Behind each plug-in outlet of a 690 V busbar duct, something must carry the bars and keep poles and earth apart. Positions are from the bars' plane and the outlet's middle, seen from the front.
- Bars: 4 wide × 8 mm deep, at ±13.5 and ±40.5 mm, laid in from the front. A short circuit throws them sideways with up to 300 N.
- Tap-off jaws: 10 × 14 mm, in line with the bars, centred 3 mm up. There each bar wears a copper contact saddle, 5.2 mm wide and 20 mm high.
- Duct: 144.8 mm wide inside, back wall 26.4 mm behind. Its back corners hold gutters 5 mm deep, from 62.9 mm outward. Dimples leave 36.6 mm of height.
- Earth at −27 mm: a strip 12 × 1.2 mm on the back wall. On it, 9.5 mm down, sits a sprung clip 10 mm high, 13 mm wide at its base, its neck 6 mm behind the plane. The clip's foot, 10 mm wide and 1 mm thick, is riveted along the strip and reaches 17 mm up and down from the clip's middle. Its legs must be held 2 mm apart; a 4 mm pin enters between them.
- Shutter housing: a 110 × 36 mm skirt ends 4.1 mm in front; its floor is at 16.6 mm. A trough, 33 × 7.4 mm, centred at −23 and 9.5 mm down, reaches back to 5.6 mm.

Everything is loaded from the front, so this is an open cradle, moulded in glass-filled PBT and parted at its 2 mm floor, 9 mm behind the bars' plane.

The upper and lower walls have 4.3 mm slots for the bars. Both run out to 144.4 mm, so a short circuit's side force goes straight into the duct's sides. The cradle is 36 mm high at its floor, but its draft leaves 35.6 mm at the back wall, where the dimples stand 36.6 mm apart. So it can shift 0.5 mm either way to find the outlet's window.

Barriers stand between the poles and on both sides of the earth, and rise between the tap-off's jaws to just under the shutter housing's floor. The two beside the earth are cut down where the trough comes through. Between them a 10 mm shaft passes the floor for the clip. Two ribs in it, 2.1 mm thick, hold the clip's legs open and leave 4.6 mm between them for the pin. Behind the floor the cell widens to 15 mm for the clip's base, with a groove for the strip and the clip's foot, which runs out under the lower wall.

The model, in FreeCAD:

```python
"""Outlet insulator."""

import math
import FreeCAD as App
import Part
from FreeCAD import Vector

WIDTH, DEPTH = 146, 54
POLES, POLE_PITCH = 4, 27
POLE_X = [(k - (POLES - 1) / 2) * POLE_PITCH for k in range(POLES)]
SIDES = (-1, 1)
WALL = 2
DRAFT = 1
RIB_DRAFT = 0.6
PLAY, CLEAR = 0.2, 1  # round what is guided, and round what only passes
SMALL_R, ROOT_R = 1, 0.5  # in the corners of pockets, and at the roots of ribs
CASING_T = 0.6
FACE_Y = DEPTH / 2
INSIDE_X, INSIDE_Y = WIDTH / 2 - CASING_T, FACE_Y - CASING_T
GUTTER_X, GUTTER_H, GUTTER_ANGLE = 66, 5, 60  # each seam stands in a gutter of the back, where the inner seaming roll runs
GUTTER_Y = FACE_Y - CASING_T / 2 - GUTTER_H
BAR_T = 4
BAR_W = 8
PE_X, PE_W, PE_T = -POLE_PITCH, 12, 1.2  # along the back wall
PE_GROOVE_W, PE_GROOVE_DEPTH = PE_W + 2 * CLEAR, PE_T + CLEAR / 2
EARTH_T = 1
EARTH_GAP = 2
INSULATOR_W = 2 * (INSIDE_X - PLAY)
SLOT_W, SLOT_Y = BAR_T + 0.3, (BAR_W + PLAY) / 2
WELL_LEVEL = -5
PIN_Z, PIN_HOLE = -9.5, 4.4  # for the tap-off's earth pin
SHUTTER_T = 2
SHUTTER_LEVEL = WELL_LEVEL - PLAY
RAMP_H = 14
RAMP_LAND = 0.6
TROUGH_W = 5
TROUGH_T = 1.2
TROUGH_LEVEL = SHUTTER_LEVEL - RAMP_H - RAMP_LAND - 2 * PLAY
RAIL_H = 1
RAIL_LEVEL = SHUTTER_LEVEL - SHUTTER_T - PLAY
TRAY_LEVEL = RAIL_LEVEL - RAIL_H
CELLS_W, CELLS_H, CRADLE_FLOOR_Y = 110, 36, 9  # outlet insulator
EARTH_CELL_W, EARTH_ROOM_W = 10, 15  # round the earth clip, before and behind the floor
SPLIT_Y = -SLOT_Y  # where the shutter base lies on it
STEP_H = 3


def slope(angle):
    return math.tan(math.radians(angle))


def both_sides(points):
    """The right half of an outline, followed by its left half."""
    return [*points, *[(-x, y) for x, y in reversed(points)]]


def oblong(x1, x2, z1, z2):
    return [(x1, z1), (x2, z1), (x2, z2), (x1, z2)]


def section(points, y, r=0, inset=0):
    """A right-angled outline (x, z), counterclockwise, at that y; r is the corner radius before the inset."""
    corners = [Vector(x, y, z) for x, z in points]
    rounds = []
    for a, b, c in zip(corners[-1:] + corners[:-1], corners, corners[1:] + corners[:1]):
        u, v = (b - a).normalize(), (c - b).normalize()
        turn = u.x * v.z - u.z * v.x  # 1 at outer corners, -1 at inner ones
        p = b + (v - u) * (turn * inset)
        radius = r - turn * inset if r else 0
        rounds.append((p - u * radius, p + (v - u) * (radius * (1 - math.sqrt(0.5))), p + v * radius))
    edges = []
    for (start, middle, end), following in zip(rounds, rounds[1:] + rounds[:1]):
        if r:
            edges.append(Part.Arc(start, middle, end).toShape())
        edges.append(Part.LineSegment(end, following[0]).toShape())
    return Part.Wire(edges)


def drafted(points, y, length, taper, r=0):
    """A prism along y that narrows by the taper, or widens if it is negative."""
    inset = abs(length) * slope(taper)
    return Part.makeLoft([section(points, y, r), section(points, y + length, r, inset)], True, True)


def pocket(points, y, length):
    """The room of a cell, with its edges rounded at the floor."""
    room = drafted(points, y, length, -RIB_DRAFT, SMALL_R)
    return room.makeFillet(ROOT_R, [e for e in room.Edges if abs(e.CenterOfMass.y - y) < 0.01])


def across(points):
    """An outline (x, y), extruded over the whole height of the insulator and beyond."""
    corners = [Vector(x, y, -CELLS_H) for x, y in points]
    return Part.Face(Part.makePolygon(corners + corners[:1])).extrude(Vector(0, 0, 2 * CELLS_H))


def gutter_room():
    """The two corners that an insulator leaves free for the gutters."""
    back = (CASING_T + PLAY) / 2
    x, y = GUTTER_X - PLAY - back * slope(GUTTER_ANGLE / 2), GUTTER_Y - back
    room = across([(x, y), (WIDTH, y), (WIDTH, FACE_Y), (x - (FACE_Y - y) / slope(GUTTER_ANGLE), FACE_Y)])
    return [room, room.mirror(Vector(0, 0, 0), Vector(1, 0, 0))]


def outlet_cells(earth_width):
    """A cell for each pole, and the earth's between the first two."""
    end = (CELLS_W - WALL) / 2
    walls = [-end, *[PE_X + s * (earth_width + WALL) / 2 for s in SIDES], 0, POLE_PITCH, end]
    return [oblong(a + WALL / 2, b - WALL / 2, -inside, inside) for a, b in zip(walls, walls[1:])]


# Cradle with a walled cell for each contact and a shaft for the earth clip; origin on the bars' plane
floor, underside, inside = CRADLE_FLOOR_Y, CRADLE_FLOOR_Y + WALL, CELLS_H / 2 - WALL
to_split, to_base = CRADLE_FLOOR_Y - SPLIT_Y, CRADLE_FLOOR_Y + FACE_Y + TRAY_LEVEL - WALL - PLAY
shaft_h, barrier_t = 2 * (inside + PIN_Z), WALL - 2 * to_split * slope(RIB_DRAFT)
barriers = [0, POLE_PITCH, *[PE_X + s * (EARTH_CELL_W + WALL) / 2 for s in SIDES]]

outline = both_sides([
    (INSULATOR_W / 2, -CELLS_H / 2),
    (INSULATOR_W / 2, -inside),
    (CELLS_W / 2, -inside),
    (CELLS_W / 2, inside),
    (INSULATOR_W / 2, inside),
    (INSULATOR_W / 2, CELLS_H / 2),
])
cradle = drafted(outline, floor, -to_split - STEP_H, RIB_DRAFT, ROOT_R)
cradle = cradle.fuse(drafted(outline, floor, INSIDE_Y - CRADLE_FLOOR_Y, RIB_DRAFT, ROOT_R)).removeSplitter()

cradle = cradle.cut([pocket(cell, underside, INSIDE_Y) for cell in outlet_cells(EARTH_ROOM_W)])
cells = outlet_cells(EARTH_CELL_W)
cells[1] = oblong(PE_X - EARTH_CELL_W / 2, PE_X + EARTH_CELL_W / 2, PIN_Z + shaft_h / 2 + WALL, inside)
cradle = cradle.cut([pocket(cell, floor, -to_base) for cell in cells])

# its two ribs centre the clip and hold it open
rib_x, pin_h = (EARTH_GAP + PLAY / 2) / 2, (PIN_HOLE + PLAY) / 2
shaft = [(PE_X + x, PIN_Z + z) for x, z in both_sides([
    (rib_x, -pin_h),
    (rib_x, -shaft_h / 2),
    (EARTH_CELL_W / 2, -shaft_h / 2),
    (EARTH_CELL_W / 2, shaft_h / 2),
    (rib_x, shaft_h / 2),
    (rib_x, pin_h),
])]
cradle = cradle.cut(drafted(shaft, floor, -to_base, -RIB_DRAFT, ROOT_R))
cradle = cradle.cut(Part.Face(section(shaft, floor, ROOT_R)).extrude(Vector(0, WALL + ROOT_R, 0)))

# for the shutter base's skirt and the bars; groove for the PE strip and the clip's foot
mouth = SLOT_W / 2 + (SLOT_Y - SPLIT_Y) * slope(DRAFT)
base = [(-CELLS_W / 2, SPLIT_Y - DEPTH), (-CELLS_W / 2, SPLIT_Y)]
for x in POLE_X:
    base += [(x - mouth, SPLIT_Y), (x - SLOT_W / 2, SLOT_Y), (x + SLOT_W / 2, SLOT_Y), (x + mouth, SPLIT_Y)]
base += [(CELLS_W / 2, SPLIT_Y), (CELLS_W / 2, SPLIT_Y - DEPTH)]
groove_y = INSIDE_Y - PE_GROOVE_DEPTH - EARTH_T
groove = oblong(PE_X - PE_GROOVE_W / 2, PE_X + PE_GROOVE_W / 2, groove_y, groove_y + DEPTH)
for seat in (across(base), across(groove)):
    corners = [e for e in seat.Edges if abs(e.CenterOfMass.z) < 0.01 and abs(e.CenterOfMass.x) < CELLS_W / 2 - WALL]
    cradle = cradle.cut(seat.makeFillet(ROOT_R, corners))
cradle = cradle.cut(gutter_room()).removeSplitter()

# barriers between the tap-off's jaws
barrier_h = inside - PLAY
cradle = cradle.multiFuse([
    drafted(oblong(x - barrier_t / 2, x + barrier_t / 2, -barrier_h, barrier_h), SPLIT_Y, to_split - to_base, RIB_DRAFT, ROOT_R)
    for x in barriers
]).removeSplitter()

# those beside the earth are cut down behind the shutter base's trough, from its upper edge to their lower ends
trough_z = PIN_Z + (TROUGH_W + CLEAR) / 2 + TROUGH_T
trough = oblong(PE_X - POLE_PITCH / 2, PE_X + POLE_PITCH / 2, trough_z - CELLS_H, trough_z)
cradle = cradle.cut(drafted(trough, -(FACE_Y + TROUGH_LEVEL - TROUGH_T - PLAY), -to_base, -RIB_DRAFT))

result = cradle.removeSplitter()
Part.show(result)
```
